Under an ice cream nozzle a drip tray stands on a steel deck. This part is the tray's base. It lifts the trough, so that its outlet has room to reach a hose below the deck.

Measured from the middle of the tray:

- Trough: 437 long, 100 deep, flat underneath. It lies directly on this part.
- The trough's floor is to be 47 above the deck.
- Outlet: an M16 thread, 139 to the left and 30 to the rear. Its nut clamps trough and base together from below. The outlet hangs down some 25.
- On the deck below it stands a collar, 25 across and 20 high, which must stay clear.
- Flat end plates, 100 deep and 94 high, close trough and base alike.
- Load: about 2 kg of liquid if the drain blocks.
- Splashed with milk, wiped daily. 120 a year.

A trough upside down makes a good base: a flat top for the tray and two walls that stand on the deck. I bend it from 1.5 mm 304, with two bends of 5 mm inside radius. Each wall is easy to wipe, but the bare seam between trough and base is not: at front and rear their rounded edges leave a groove 13 mm high at its mouth and 6.5 deep, which runs into the open joint between the two floors. Left open, it lets milk creep in, and the coating doesn't surely close it. So I have both grooves filled flush with food-grade silicone over the whole 437 mm, after coating and with the outlet's nut tight. That takes some 16 ml a tray, which must cure right through before the tray is used.

It is 437 mm long and 100 deep, the same as the trough, so the end plates lie flat on both and are welded to them. The walls are 47 mm high, which sets the trough's level directly. The inside is open underneath, so nut, outlet and collar have the whole height to themselves.

One hole of 16.6 mm lets the M16 outlet through. Its nut then clamps the two floors, 3 mm together.

The load of 2 kg is nothing for two upright walls; the sheet is chosen for welding and handling. The tray is coated after welding. Laser cutting and bending need no tooling at this volume.

The part in CadQuery (millimetres):

```python
"""Tray plinth, drawn as a trough with its open side up; z = 0 is the face that the tray's trough lies on.
In use it is turned over about the y axis, which brings the hole from the right to the left."""

import cadquery as cq

SHEET = 1.5
FREEZER_X = -183
TRAY_W, TRAY_Y, TRAY_H, DRAIN, DRAIN_HOLE = 440, (688, 788), 47, (-322, 768), 16.6  # TRAY_Y and DRAIN are places in the cabinet, and so is FREEZER_X, the tray's middle
UP = (True, True, False)
BEND = 5  # inner radius


def mid(span):
    return (span[0] + span[1]) / 2


def long(span):
    return span[1] - span[0]


drain_x = FREEZER_X - DRAIN[0]

length = TRAY_W - 2 * SHEET
inside = (
    cq.Workplane("XY", origin=(0, 0, SHEET))
    .box(length, long(TRAY_Y) - 2 * SHEET, TRAY_H - SHEET, centered=UP)
    .edges("|X and <Z")
    .fillet(BEND)
)
drain = (
    cq.Workplane("XY")
    .center(drain_x, DRAIN[1] - mid(TRAY_Y))
    .circle(DRAIN_HOLE / 2)
    .extrude(SHEET)
)

# The grooves between its round edges and the trough's are filled flush with food-grade silicone, after coating
result = (
    cq.Workplane("XY")
    .box(length, long(TRAY_Y), TRAY_H, centered=UP)
    .edges("|X and <Z")
    .fillet(BEND + SHEET)
    .cut(inside)
    .cut(drain)
)
```
